One long side of our disinfection cart must open for service of the lamp's lift and the pulse supply. This is the fixed wall around that opening; 300 a year.

Datum: the middle of the wall's lower edge, seen from outside. Posts stand 185 mm to each side, with grooves 2.4 mm wide and 7 mm deep. The wall slides down these into a sill, where an M3 screw holds it 4 mm up. A top rail with the same groove begins 593 mm up. Die-cast joints fill the two upper corners beyond those lines.

The removable door is 360 x 488 mm, centred 344 mm up, and lies on the outside. Its M3 screws are 171 mm to each side, at 235 mm below, 20 mm above and 235 mm above its centre. Inside the door hangs an 86 mm square filter with its fan, centred 114 mm to the right and 166 mm up; it must pass through with the door.

The pulse supply works at 2.5 kV, so wall and door must be earthed. A wire from the supply's shelf ends on an M4 stud welded to the wall's inner face, 173 mm to the left and 138 mm up; the door is earthed through its screws.

The wall carries little load, so 2 mm 5052 sheet is enough and fits the 2.4 mm grooves. Laser cutting gives outline and opening without a tool, and anodising suits a wiped surface. But it insulates, so it is masked where the earth stud is welded on, and on the outer face round the six nut holes, where the door is clamped.

The sheet laps 6.5 mm into posts and rail. Its upper corners are notched to clear the joints. Over the lowest 15 mm each side tapers in by 6 mm, so the panel enters the post grooves easily.

The opening is 324 x 452 mm with 8 mm corners. That leaves an 18 mm lap under the door all round, and the filter still passes with 5 mm to spare at its side and below.

Six 4.2 mm holes take M3 clinch nuts, 9 mm outside the opening's edge, because 2 mm of aluminium is too thin for threads that are used at every service. One 3.4 mm hole at the bottom takes the sill's screw.

The part in CadQuery (millimetres):

```python
"""Door panel, drawn flat: y is the height over its lower edge, and its outer face is at z = 2. Lift and pulse supply are serviced through its opening."""

import cadquery as cq

LENGTH = 450
TOP = 745
BOTTOM = 110
EDGE_R = 40
CORNER_X = LENGTH / 2 - EDGE_R
CORNER_Z = TOP - EDGE_R
SHEET = 2
PANEL_LAP = 6.5
LAP_NOSE = 0.5
LAP_TAPER = 15
SILL_SCREW_Z = 6
SILL_FLOOR = 2
PANEL_BOTTOM = BOTTOM + SILL_FLOOR
HATCH_LAP = 18
DOOR_W, DOOR_H, DOOR_Z, DOOR_KEY = 360, 488, 456, 20  # the removable door, with its centre's height over the floor; it laps the wall by HATCH_LAP, and its middle screws stand high, so that it fits one way
CLEAR = {2: 2.4, 3: 3.4, 4: 4.5, 5: 5.5, 6: 6.6, 10: 11, 12: 13.5}
CLINCH_HOLE = {3: 4.2, 4: 5.4, 5: 6.4}
DOOR_SCREWS = [(i * (DOOR_W - HATCH_LAP) / 2, DOOR_Z + z) for i in (-1, 1) for z in ((HATCH_LAP - DOOR_H) / 2, DOOR_KEY, (DOOR_H - HATCH_LAP) / 2)]


def panel_blank(width, height):
    """A panel that laps into its grooves and is notched where a corner joint stands; y = 0 is its lower edge or seam."""
    w, lap, gap = width / 2, PANEL_LAP, 0.3
    right = [(w + LAP_NOSE, 0), (w + lap, LAP_TAPER), (w + lap, height - gap), (w - gap, height - gap), (w - gap, height + lap)]
    return cq.Workplane("XY").polyline(right + [(-x, y) for x, y in right[::-1]]).close().extrude(SHEET)


def wall_blank(half):
    return (
        panel_blank(2 * half, CORNER_Z - PANEL_BOTTOM)
        .faces(">Z").workplane(origin=(0, 0, 0))
        .pushPoints([(0, SILL_SCREW_Z - SILL_FLOOR)])
        .hole(CLEAR[3])
    )


def on_wall(points):
    return [(x, z - PANEL_BOTTOM) for x, z in points]


opening = (
    cq.Workplane("XY")
    .pushPoints(on_wall([(0, DOOR_Z)]))
    .rect(DOOR_W - 2 * HATCH_LAP, DOOR_H - 2 * HATCH_LAP)
    .extrude(SHEET)
    .edges("|Z").fillet(8)
)

result = (
    wall_blank(CORNER_X)
    .cut(opening)
    .faces(">Z").workplane(origin=(0, 0, 0))
    .pushPoints(on_wall(DOOR_SCREWS))
    .hole(CLINCH_HOLE[3])
)
```
